Design the propeller for the two anticlockwise rotors, seen from above, of a small indoor quadcopter; 6,000 are needed a year. It must lift 0.34 N at 21,700 rpm while taking no more than 1.7 mN m. It goes by hand onto a plain 1 mm shaft that stands 5 mm out of the motor's front face, and must come off by hand too.

Measured from that face, the motor's holder rises to 1.2 mm. The blades sweep through openings in the arm's side frames, which leave room for 70 mm across between heights 3 and 8 mm. Pupils will fly it into things.

Polypropylene bends where a stiffer plastic would snap, and it moulds in two plates. I use two blades and 65 mm across, which leaves 2.5 mm of the allowed room at each tip. The tip runs at 74 m/s, so the pull at the root of an even blade is about 900 x 74²/2 = 2.5 MPa, which is little.

The blades are widest, 7 mm, at half radius and narrow to 4.2 at the tip. Their twist gives a pitch of about 35 mm over the outer third, where most of the lift is made. A slightly hollow belly under an arched back adds camber. They are 0.7 to 1 mm thick over most of their length so that the mould fills, which costs some drag. Lift and torque are estimates to be tested.

The hub is 4 mm across with a 0.97 mm bore for the press fit. The bore is 3.3 mm deep, so the shaft bottoms in it and leaves the hub 0.5 mm above the holder.

The part in build123d (millimetres):

```python
"""Propeller CCW. It is drawn upright from the hub's underside, 1.7 mm above the motor's front face; PAD_TOP, MOTOR_W and HUB_W are heights from the arm's hinge."""

from build123d import *

LEAD_IN = 0.3
PAD_TOP = -9
SHAFT_OUT = 5
POD_HIGH = 15.5
POD_LIP = 1.2
MOTOR_W = PAD_TOP + POD_HIGH - POD_LIP
HUB_D, HUB_HIGH, HUB_W = 4, 6, 7
HUB_BORE, HUB_DEEP = 0.97, MOTOR_W + SHAFT_OUT - HUB_W  # the shaft bottoms in the bore
BLADE_Z, BLADE_EDGE = 4, 0.25
BLADE_HOLLOW = 0.01  # of the width: with the arched back it gives about 6% of camber
BLADE = (  # radius, width, rise to the leading edge, thickness
    (1, 3.2, 1.2, 1.2), (4, 4.8, 1.6, 1.1), (9, 6.7, 2, 1), (16, 7, 1.9, 1),
    (23, 6.4, 1.5, 0.9), (28, 5.4, 1.1, 0.8), (32.4, 4.2, 0.75, 0.7))


def corners(sketch, *places):
    """The corners of a sketch that lie nearest to these places."""
    return [sketch.vertices().sort_by_distance((*p, 0))[0] for p in places]


hand = 1

with BuildPart() as blade:
    for radius, wide, rise, thick in BLADE:
        lead, trail, land = Vector(hand * wide / 2, BLADE_Z + rise / 2), Vector(-hand * wide / 2, BLADE_Z - rise / 2), Vector(0, BLADE_EDGE / 2)
        belly = trail + (lead - trail) * 0.6 - land + Vector(0, BLADE_HOLLOW * wide)
        with BuildSketch(Plane.YZ.offset(radius)):
            with BuildLine():
                Line(lead + land, lead - land)
                Spline(lead - land, belly, trail - land)
                Line(trail - land, trail + land)
                Spline(trail + land, belly + Vector(0, thick), lead + land)
            make_face()
    loft()
with BuildPart() as prop:
    with BuildSketch(Plane.XZ) as section:
        Polygon((HUB_BORE / 2 + LEAD_IN, 0), (HUB_D / 2 - 0.1, 0), (HUB_D / 2, BLADE_Z - 1), (HUB_D / 2, BLADE_Z + 1), (HUB_D / 2 - 0.05, HUB_HIGH),
                (0, HUB_HIGH), (0, HUB_DEEP), (HUB_BORE / 2, HUB_DEEP), (HUB_BORE / 2, LEAD_IN), align=None)
        fillet(corners(section, (HUB_D / 2, HUB_HIGH)), 0.5)
    revolve(axis=Axis.Z)
    with PolarLocations(0, 2):
        add(blade.part)

result = prop.part
```
